A gear motor swings the thumb of a prosthetic hand through a steel worm. You have the gear that the worm drives; the ratio is 20:1.

The worm is single-start and right-hand, module 0.7, 20 degrees pressure angle, 8.4 mm pitch diameter. Its axis passes 11.22 mm from yours, square to it. Call that height z 0. Your gear sits on a steel shaft with a cone of 10 degrees to the axis, 3.3 mm in radius at z 0 and wider upward. A disc spring 10 mm across presses on your lower face at z −2.5 with 325 N. The shaft has a shoulder at z 3 that you must not reach. At assembly the gear passes a 16.2 mm hole.

The motor puts up to 0.32 N m on it. When the thumb is knocked, the cone has to slip at about 0.85 N m before the teeth suffer. Greased; 150 a year.

With 20 teeth of module 0.7 the pitch radius is 7 mm and the outside 15.4 mm, which passes the hole. At the slip torque the teeth carry 0.85/0.007 = 121 N; the motor alone gives 46 N. Phosphor bronze takes this and runs well against a steel worm. The teeth follow the worm's lead angle, 4.76 degrees, with 0.03 mm of backlash.

The bore is the clutch. The cone slips at 325 x 3.3 / sin 10° x friction, and the spring's inner edge on its nut adds 325 x 2.6 x friction; at 0.12 that is 0.84 N m. The exact friction must be tried with the grease.

A face 5 mm wide starts at the spring and ends 0.5 mm short of the shoulder, so the cone seats first and takes up wear. At the wide end of the bore 2.4 mm of metal remain under the teeth. The blank is turned with its cone and hobbed while held on it, so the teeth run true to the seat.

The model, in build123d:

```python
"""Worm wheel."""

import math
from build123d import *

MODULE, WHEEL_TEETH, WHEEL_W, BACKLASH = 0.7, 20, 5, 0.03
WORM_PITCH_D = 8.4
WORM_LEAD, LEAD_ANGLE = math.pi * MODULE, math.degrees(math.atan(MODULE / WORM_PITCH_D))  # under 5 degrees: it locks itself
WHEEL_LEAD = WORM_LEAD * WHEEL_TEETH / math.sin(math.radians(LEAD_ANGLE))
CONE_R = 3.3
CONE_SLOPE = math.tan(math.radians(10))
CUT = Mode.SUBTRACT


def turned(point, angle):
    return Vector(*point).rotate(Axis.Z, angle)


def gear_outline(module, count, helix=0):
    pitch = module * count / 2 / math.cos(math.radians(helix))
    base, root = pitch * math.cos(math.radians(20)), pitch - 1.25 * module
    radii = (base, pitch, module * (count + 2) / 2)

    def flank(r, side, tooth):
        involute = lambda at: math.tan(math.acos(min(base / at, 1))) - math.acos(min(base / at, 1))
        half = math.pi / 2 / count - BACKLASH / 2 / pitch + involute(pitch) - involute(r)
        return turned((r, 0), side * math.degrees(half) + tooth * 360 / count)

    with BuildSketch() as teeth:
        with BuildLine():
            for k in range(count):
                for side in (1, -1):
                    ThreePointArc(*[flank(r, side, k) for r in radii])
                Line(flank(radii[2], -1, k), flank(radii[2], 1, k))
                Polyline(flank(base, 1, k), flank(root, 1, k), flank(root, -1, k + 1), flank(base, -1, k + 1))
        make_face()
    return teeth.sketch.face()


twist = 360 * WHEEL_W / WHEEL_LEAD
teeth = Pos(0, 0, -WHEEL_W / 2) * Rot(0, 0, -twist / 2) * gear_outline(MODULE, WHEEL_TEETH, LEAD_ANGLE)
flare = CONE_SLOPE * WHEEL_W
with BuildPart() as wheel:
    add(Solid.extrude_linear_with_rotation(teeth, (0, 0, 0), (0, 0, WHEEL_W), twist))
    Cone(CONE_R - flare, CONE_R + flare, 2 * WHEEL_W, mode=CUT)

result = wheel.part
```
